Two ultrasonic noses, 28 mm across and 102 mm apart, look out of a round-ended plastic housing on the front of a park robot, and the housing's mouth around them has to be closed by a dark front. The mouth is 151 × 49 mm and narrows by 1° a side; 2 mm below its rim lie the ends of eight ribs, which leave 40 mm clear across the middle, and 4 mm below it the sensor's flat body, 126 × 30 mm, while the noses end 0.5 mm above the rim. It meets rain, sun and an occasional 200 N knock, and 200 are needed a year.

The front has to fill a 2 mm step and look dark, so it is 2 mm smoked acrylic, laser-cut. Lying on the ribs, it ends flush with the rim. Between them it spans 40 mm, and a knock can bend it by 2 mm before it meets the sensor's body, so this has to be tested.

The outline is a round-ended slot of 150.4 × 48.4 mm. That leaves 0.3 mm for adhesive all round at the rim, and slightly less at the bottom of the tapered mouth. Two 28.6 mm holes, 102 mm apart, give the noses the same 0.3 mm. The noses must stay uncovered, since a sheet in front would reflect their sound.

There are no screw holes. The bond both holds the front and keeps water out, so face, housing and sensor are replaced together.

The part in CadQuery (millimetres):

```python
"""Sonar face."""

import cadquery as cq

SIDES = (-1, 1)
POD_W = 158
POD_H = 56
POD_WALL = 3.5
POD_FACE = 2
SONAR_PITCH, SONAR_D = 102, 28
BOND_GAP = 0.3


def pod_face(openings):
    face = (
        cq.Workplane("XY")
        .slot2D(POD_W - 2 * POD_WALL - 2 * BOND_GAP, POD_H - 2 * POD_WALL - 2 * BOND_GAP)
        .extrude(POD_FACE)
    )
    if openings:
        holes = (
            cq.Workplane("XY")
            .pushPoints(openings)
            .circle((SONAR_D + 2 * BOND_GAP) / 2)
            .extrude(POD_FACE)
        )
        face = face.cut(holes)
    return face


def make_sonar_face():
    return pod_face([(s * SONAR_PITCH / 2, 0) for s in SIDES])


result = make_sonar_face()
```
